Two flat irons of a hand plane are held together by one screw, and I'd like you to design it. The user slackens it at every honing with a flat screwdriver.

Datum is the underside of the lower iron, where the head bears. That iron is 2 mm thick with a slot 11.1 mm wide, which opens into a 17.5 mm eye. The upper iron lies on it, 1.9 mm thick and tapped 5/16-18 (7.94 mm). The head must pass through the eye, so that the irons part without removing the screw.

Below the datum the head has 4 mm of depth. It also ends the feed: a wall stands 9.8 mm from the screw's centre, and the irons should stop after about 2 mm. Above the upper iron 3.5 mm is free.

Up to 200 N must pass between the irons by friction. We make 4,000 planes a year.

The head's size is bracketed. It must span an 11.1 mm slot, pass a 17.5 mm eye and meet the wall after 2 mm. At 15.6 mm it bears on 2.25 mm of iron each side of the slot, clears the eye by about 1 mm all round and stops the feed at 9.8 − 7.8 = 2 mm. It is 3.5 mm high, 0.5 mm short of the room below, and has a slot 1.4 mm deep.

Only 1.9 mm of thread carries the load, little more than one turn. Friction at 0.15 asks for 200 / 0.15 = 1.3 kN. On about 20 mm² of thread in shear that is some 65 MPa, so free-cutting steel will do, turned from bar and blackened.

With so short a thread, none may be lost under the head. A relief 6 mm across and 1.85 mm long lies wholly within the lower iron, so the upper one meets full thread. The 5.3 mm shank comes 1.4 mm through.

The model, in CadQuery:

```python
"""Cap iron screw, drawn upside down: z = 0 is the underside of the lower iron, and +z points down, away from the irons."""

import math
import cadquery as cq

IRON_THREAD_D = 7.94  # 5/16-18
TIP = 0.8
IRON_HEAD_D, IRON_HEAD_H, IRON_SCREW_L, IRON_NECK = 15.6, 3.5, 5.3, 6
RELIEF_W = 1.85
DRIVE_W = 1.2
DRIVE_DEPTH = 1.4
DOME = 0.3


def dome_radius(d, rise):
    return (d * d / 4 + rise * rise) / (2 * rise)


thread_r = IRON_THREAD_D / 2
head_r = IRON_HEAD_D / 2
dome_r = dome_radius(IRON_HEAD_D, DOME)
dome_mid = (head_r / 2, IRON_HEAD_H - dome_r + math.sqrt(dome_r**2 - (head_r / 2) ** 2))

screw = (
    cq.Workplane("XZ")
    .moveTo(0, -IRON_SCREW_L)
    .lineTo(thread_r - TIP, -IRON_SCREW_L)
    .lineTo(thread_r, -IRON_SCREW_L + TIP)
    # thread's relief under the head
    .lineTo(thread_r, -RELIEF_W)
    .lineTo(IRON_NECK / 2, -RELIEF_W)
    .lineTo(IRON_NECK / 2, 0)
    # domed head
    .lineTo(head_r, 0)
    .lineTo(head_r, IRON_HEAD_H - DOME)
    .threePointArc(dome_mid, (0, IRON_HEAD_H))
    .close()
    .revolve(360, (0, 0, 0), (0, 1, 0))
)

# screwdriver slot, open above the dome
slot = cq.Workplane("XY", origin=(0, 0, IRON_HEAD_H)).box(30, DRIVE_W, 2 * DRIVE_DEPTH)

result = screw.cut(slot)
```
